Two of these slide in the floor of a nutrunner's head and carry one spindle each, so we make 40 a year. The floor is 15 mm thick with a slot 93.1 mm wide; slide strips 1.5 mm thick line every sliding face, and the two spindle axes come within 100 mm along the slot. On top sits a 98 mm housing with a 65.94 mm spigot, six M8 screws from 0° and 8 mm dowels at 150° and 330°, all on an 84 mm circle. Seen from above, the angles run anticlockwise from the side with the adjusting lug. The dowel holes are reamed through housing and carrier while these are screwed together, and the two stay a pair. From below comes a nose whose flange clasps the floor, with a 73.94 mm spigot 4 mm long and M10 screws 70 mm apart across the slot and 74 mm along it. A 65 mm collar rises 15 mm into the carrier from the nose. The adjusting lug bolts to a side face 65 mm from the axis, with two M8 screws 22 mm apart and 13 mm above the sliding face. The spindle's reaction is 750 N m.

The section is a T: a 130 x 100 mm body, 25 mm thick, over a 90 mm wide tongue. With a strip on each side the tongue measures 93.0 mm, which leaves 0.1 mm in the slot. Its height is 15 + 2 x 1.5 + 0.1 = 18.1 mm, so the nose flange can be screwed up hard and the carrier still slides. The 100 mm length lets two carriers just touch at the closest spacing.

750 N m tries to turn the tongue in its slot. On side strips 15 mm high and 90 mm long that gives about 37 MPa at the ends.

The 66 mm bore goes right through. It centres the housing above and clears the 65 mm collar below. A 74 mm seat, 5 mm deep, takes the nose and leaves only 8 mm of tongue beside it, which is one reason for quenched and tempered 42CrMo4. The top face, on which the housing stands, is milled first. With the carrier clamped on that face, tongue, sliding face and both bores are milled in one set-up, so the spindle stands square to its guide.

The model, in build123d:

```python
"""Spindle carrier."""

import math
from collections import namedtuple
from build123d import *

CUT = Mode.SUBTRACT
LEAD_IN = 0.5  # chamfer at the mouths of reamed holes and slots
FLANK_L = 1
PITCH = {3: 0.5, 4: 0.7, 5: 0.8, 6: 1, 8: 1.25, 10: 1.5, 12: 1.75, 16: 2}  # ISO 261
CORE = {3: 2.5, 4: 3.3, 5: 4.2, 6: 5, 8: 6.8, 10: 8.5, 12: 10.2, 16: 14}
FRAME_T = 15
BASE_Z = 360
DECK_Z = BASE_Z + FRAME_T
PITCH_MIN = 100
CARRIER_W, CARRIER_L, CARRIER_H, CARRIER_R = 130, PITCH_MIN, 25, 10
LINER_T = 1.5
TONGUE_W = 90
TONGUE_R = 3
SLIDE_PLAY = 0.1
TONGUE_H = FRAME_T + 2 * LINER_T + SLIDE_PLAY
CARRIER_Z = DECK_Z + LINER_T
LUG_SCREW_Z, LUG_SCREW_Y = CARRIER_Z + 13, 11
NOSE_PILOT_D = 74
PILOT_L = 4
NOSE_SCREW_GRID = (70, 74)
HOUSING_PILOT_D = 66
HOUSING_PCD = 84
Holes = namedtuple("Holes", "kind d plane spots depth through recess sink pitch", defaults=(True, None, None, None))


def face(origin, normal, across=None):
    """The face that holes enter by; its normal points out of the metal."""
    return Plane(origin, across or ((0, 1, 0) if abs(normal[0]) == 1 else (1, 0, 0)), normal)


def top(z):
    return face((0, 0, z), (0, 0, 1))


def under(z=0):
    """Seen from below: y is mirrored."""
    return face((0, 0, z), (0, 0, -1))


def grid(dx, dy, x=0, y=0):
    return [(x + i * dx / 2, y + j * dy / 2) for i in (-1, 1) for j in (-1, 1)]


def pair(dx, x=0, y=0):
    return [(x - dx, y), (x + dx, y)]


def polar(r, angle):
    return r * math.cos(math.radians(angle)), r * math.sin(math.radians(angle))


def circle_of(pcd, count, start=0, y=0):
    return [(u, v + y) for u, v in (polar(pcd / 2, start + 360 * k / count) for k in range(count))]


def tapped(m, plane, spots, depth, through=False, pitch=None):
    return Holes("tap", m, plane, spots, depth, through, pitch=pitch or PITCH[m])


def reamed(d, plane, spots, depth, through=True):
    return Holes("ream", d, plane, spots, depth, through, sink=d + 2 * LEAD_IN)


def pilot_hole(holes):
    """Size and depth of the drill that goes before a tap or reamer."""
    if holes.kind == "tap":
        return CORE[holes.d] if holes.pitch == PITCH[holes.d] else holes.d - holes.pitch, holes.depth + 3 * holes.pitch
    return (round(holes.d - 0.2, 1), holes.depth + 1) if holes.kind == "ream" else (holes.d, holes.depth)


def rod(d, z0, z1, spots=((0, 0),), mode=Mode.ADD):
    with Locations(*[(x, y, (z0 + z1) / 2) for x, y in spots]):
        Cylinder(d / 2, abs(z1 - z0), mode=mode)


def slab(w, l, r, z0, z1, spots=((0, 0),), mode=Mode.ADD):
    with BuildSketch(Plane.XY.offset(z0)) as outline:
        with Locations(*spots):
            RectangleRounded(w, l, r) if r else Rectangle(w, l)
    extrude(outline.sketch, z1 - z0, mode=mode)


def boss(d, plane, height, spots=((0, 0),), mode=Mode.ADD):
    with Locations(plane):
        rod(d, 0, height, spots, mode)


def cut_slots(slots):
    for x, y in slots.spots:
        with BuildSketch(slots.plane) as outline:
            with Locations((x, y)):
                SlotCenterToCenter(FLANK_L, slots.d, rotation=math.degrees(math.atan2(y, x)))
        extrude(outline.sketch, -slots.depth, mode=CUT)
        chamfer(edges(Select.LAST).group_by(Axis.Z)[-1], LEAD_IN)


def drill(*patterns):
    for holes in patterns:
        if holes.kind == "slot":
            cut_slots(holes)
            continue
        boss(holes.d, holes.plane, -holes.depth, holes.spots, CUT)
        if not holes.through and holes.kind != "drill":
            d, depth = pilot_hole(holes)
            boss(d, holes.plane, -depth, holes.spots, CUT)
        if holes.recess:
            boss(holes.recess[0], holes.plane, -holes.recess[1], holes.spots, CUT)
        if holes.sink:
            with Locations(holes.plane), Locations(*holes.spots):
                Cone(holes.d / 2, holes.sink / 2, (holes.sink - holes.d) / 2, align=(Align.CENTER, Align.CENTER, Align.MAX), mode=CUT)


CENTRE = [(0, 0)]
HOUSING_SCREWS, HOUSING_DOWELS = circle_of(HOUSING_PCD, 6), circle_of(HOUSING_PCD, 2, 150)
CARRIER_HOLES = [tapped(8, top(CARRIER_H), HOUSING_SCREWS, 18), reamed(HOUSING_PILOT_D, top(CARRIER_H), CENTRE, CARRIER_H + TONGUE_H),
                 tapped(10, under(-TONGUE_H), grid(*NOSE_SCREW_GRID), 24), reamed(NOSE_PILOT_D, under(-TONGUE_H), CENTRE, PILOT_L + 1),
                 tapped(8, face((CARRIER_W / 2, 0, LUG_SCREW_Z - CARRIER_Z), (1, 0, 0)), pair(LUG_SCREW_Y), 13), reamed(8, top(CARRIER_H), HOUSING_DOWELS, 10, False)]

with BuildPart() as part:
    slab(CARRIER_W, CARRIER_L, CARRIER_R, 0, CARRIER_H)
    slab(TONGUE_W, CARRIER_L, TONGUE_R, -TONGUE_H, 0)
    drill(*CARRIER_HOLES)

result = part.part
```
